Eight of these fix the bottom board of a small wooden box to its thin wall, so we need 2,400 a year. Each goes in from outside, through 1.6 to 5.2 mm of wood, across a gap of about 0.1 mm and into the edge of a 6 mm pine board.

The holes are drilled through everything at once, 2.05 mm in diameter and 13.5 mm deep from the outer face. The outer end finishes flush and stays in sight.

The board carries 10 N. Assume that in a bad case two pegs take it all, 5 N each, across their length. The box is used indoors with dry food. The joint is permanent, and the peg must find the board's hole without fuss when pushed in.

Stock 2 mm maple dowel fits the 2.05 mm hole with a little room for glue, and needs only sawing to length. In shear, 5 N over 3.14 mm² is 1.6 MPa, which is very little for maple.

The length is 12 mm on the centre line. Through the thickest stack that still leaves 12 − 5.3 = 6.7 mm in the board.

The inner end is sawn at 45°. The slant makes a point that leads the peg across the gap into the second hole, and costs no extra operation. Its longest side reaches 13 mm, so 0.5 mm of the hole stays free and the outer end can sit flush.

The model, in CadQuery:

```python
"""Peg."""

import math

import cadquery as cq

PEG_D = 2
PEG_L = 12
PEG_POINT = 45

drop = PEG_D * math.tan(math.radians(PEG_POINT))

point_cut = (
    cq.Workplane("XZ")
    .polyline([
        (-PEG_D, -PEG_L + drop),
        (PEG_D, -PEG_L - drop),
        (PEG_D, -PEG_L - 2 * PEG_D),
        (-PEG_D, -PEG_L - 2 * PEG_D),
    ])
    .close()
    .extrude(PEG_D, both=True)
)

peg = (
    cq.Workplane("XY")
    .circle(PEG_D / 2)
    .extrude(-(PEG_L + PEG_D))
    .cut(point_cut)
)

result = peg
```
